- Middle shaft of a three-stage gearhead, at 405 rpm in grease, both ways.
- Zero is the middle of the spur wheel it drives: 42 teeth, module 1.5, 20°, profile shift −0.3, 16 wide, 42 mm between axes, to turn at a third of this shaft's speed.
- It is driven by a helical wheel with a 15 mm bore, from +12 to +26, on a 5 × 5 × 12 key. That wheel pushes endwise by up to 170 N, either way.
- Ball bearings 12 × 28 × 8 sit at −18 to −10 and +28 to +36.
- Torque 7 N·m, 12.7 at peak.
- At assembly the spur wheel is laid in mesh sideways, between the front bearing and the helical wheel, and goes into the case together with this shaft.
- One in each of 600 units a year.

A third of the speed against 42 teeth means a pinion of 14. Its root is only 18.2 mm across, and a bore of 12 mm with a keyway would leave little over 1 mm of wall, so I cut the pinion on the shaft. A +0.3 shift keeps 14 teeth from being undercut.

Peak tooth force is 12.7 / 0.0105 = 1.2 kN. Over 16 mm of face, with a form factor of about 0.35, that bends the root at roughly 145 MPa. The teeth are 18 mm long, 1 mm more than the wheel at each end, and their tips are chamfered at the ends, where a sharp carburised corner would chip.

An Ø18 collar stops the helical wheel one way. The other way a 0.03 mm press fit alone holds it, which saves a clip in the 2 mm before the bearing. 16MnCr5 is turned, hobbed and carburised, and the three seats are ground.

The part in CadQuery (millimetres):

```python
"""Lay shaft."""

import math
import cadquery as cq

K5 = 0.01  # over size: seat of a ball bearing's inner ring
S6 = 0.03  # over size: heavily pressed seat
RELIEF_R, RELIEF_RAMP = 0.6, 15  # DIN 509 E at a ground shoulder: radius, and angle of the run-out
RELIEF = (2.5, 0.3, RELIEF_R)
LAY_BEARING = (12, 28, 8)  # ISO 15 6001
KEY_EDGE = 0.4
HELICAL_KEY = (5, 5, 12, 3, 2.3)
SHELF = (132, 147)
LAY_BEARINGS_Y = (101, SHELF[1])
SPUR_Y = (111, 127)
HELICAL_BORE = 15
HELICAL_Y = (131, 145)
LAY_SHOULDER_D = 16
LAY_COLLAR_D = 18
SPUR_MODULE = 1.5
LAY_TEETH = 14
SPUR_SHIFT = 0.3
PRESSURE_ANGLE = 20
BACKLASH = 0.06
TIP_CHAMFER = 0.6
SPUR_WIDTH = SPUR_Y[1] - SPUR_Y[0]
LAY_PINION = (SPUR_MODULE, LAY_TEETH, SPUR_SHIFT, -SPUR_WIDTH / 2 - 1, SPUR_WIDTH / 2 + 1)


def half_section(*corners, zero=0):
    """Outline of a turned piece: (diameter, station), with a third size for a chamfer or, if negative, a radius."""
    points = [(c[0] / 2, c[1] - zero) for c in corners]
    section = cq.Sketch().polygon(points + points[:1])
    for d, z, size in [c for c in corners if len(c) == 3]:
        corner = section.reset().vertices(cq.selectors.NearestToPointSelector((d / 2, z - zero, 0)))
        if size > 0:
            section = corner.chamfer(size)
        else:
            section = corner.fillet(-size)
    return section.reset()


def turned(section):
    return cq.Workplane("XZ").placeSketch(section).revolve(360, (0, 0, 0), (0, 1, 0))


def relief(d, shoulder, side, size=RELIEF):
    """Corners of the grinding relief of a seat that lies to this side of its shoulder."""
    width, depth, radius = size
    floor, flat = d - 2 * depth, width - depth / math.tan(math.radians(RELIEF_RAMP))
    return [(floor, shoulder, -radius), (floor, shoulder + side * flat), (d, shoulder + side * width)][::side]


def key_pocket(key, shaft_d, middle, corner):
    """The space of a keyway on the +x side of a shaft along z."""
    floor = cq.Plane(origin=(shaft_d / 2 - key[3], 0, middle), xDir=(0, 0, 1), normal=(1, 0, 0))
    return cq.Workplane(floor).slot2D(key[2], key[0]).extrude(key[1]).faces("<X").edges().fillet(corner)


def polar(r, angle):
    return r * math.cos(angle), r * math.sin(angle)


def gear_teeth(module, teeth, shift, start, end):
    """A hobbed involute gear along z, with a tooth toward +x."""
    r, alpha, nose = module * teeth / 2, math.radians(PRESSURE_ANGLE), 0.3 * module
    tip, root = tip_circle(module, teeth, shift) / 2, r - (1.25 - shift) * module

    def hob(v):
        return math.pi * module / 4 + (v - shift * module) * math.tan(alpha) + BACKLASH / 2

    def generated(u, v, normal):
        across = -v / math.tan(normal)
        return math.hypot(across, r + v), math.pi / teeth - math.atan2(across, r + v) + (across - u) / r

    low = root - r + nose * (1 - math.sin(alpha))
    high = (math.sqrt(tip**2 - (r * math.cos(alpha)) ** 2) - r * math.sin(alpha)) * math.sin(alpha)
    normals = [math.pi / 2 + (alpha - math.pi / 2) * k / 3 for k in range(3)]
    flank = [generated(hob(low) + nose * (math.cos(n) - math.cos(alpha)), root - r + nose * (1 - math.sin(n)), n) for n in normals]
    flank += [generated(hob(v), v, alpha) for v in [low + (high - low) * k / 5 for k in range(6)]]
    outline = cq.Workplane("XY", origin=(0, 0, start))
    for k in range(teeth):
        middle, following = 2 * math.pi * k / teeth, 2 * math.pi * (k + 1) / teeth
        rising, falling = [polar(p, middle - a) for p, a in flank], [polar(p, middle + a) for p, a in flank[::-1]]
        outline = (
            outline.spline(rising)
            .threePointArc(polar(tip, middle), falling[0])
            .spline(falling)
            .threePointArc(polar(root, (middle + following) / 2), polar(root, following - flank[0][1]))
        )
    return outline.wire().extrude(end - start)


def tip_circle(module, teeth, shift):
    return module * (teeth + 2 + 2 * shift)


def chamfer_tips(body, gear, sides=(-1, 1)):
    """Chamfers the tips at the ends of the teeth."""
    module, teeth, shift, start, end = gear
    inner = tip_circle(module, teeth, shift) - 4 * TIP_CHAMFER
    for side in sides:
        air = (start if side < 0 else end) + side * TIP_CHAMFER
        body = body.cut(turned(half_section(
            (inner, air), (inner + 6 * TIP_CHAMFER, air), (inner + 6 * TIP_CHAMFER, air - 3 * side * TIP_CHAMFER))))
    return body


journal, wheel_seat, middle = LAY_BEARING[0] + K5, HELICAL_BORE + S6, sum(SPUR_Y) / 2
(front, back), width = LAY_BEARINGS_Y, LAY_BEARING[2]
shaft = turned(half_section(
    (0, front), (journal, front, 0.5), *relief(journal, front + width, -1), (LAY_SHOULDER_D, front + width),
    (LAY_SHOULDER_D, middle + LAY_PINION[3], -RELIEF_R), (LAY_COLLAR_D, middle + LAY_PINION[3]), (LAY_COLLAR_D, HELICAL_Y[0]),
    *relief(wheel_seat, HELICAL_Y[0], 1), (wheel_seat, back, 0.3), *relief(journal, back, 1), (journal, back + width, 0.5),
    (0, back + width), zero=middle))
shaft = shaft.union(gear_teeth(*LAY_PINION))
shaft = chamfer_tips(shaft, LAY_PINION)
shaft = shaft.cut(key_pocket(HELICAL_KEY, HELICAL_BORE, sum(HELICAL_Y) / 2 - middle, KEY_EDGE))

result = shaft
```
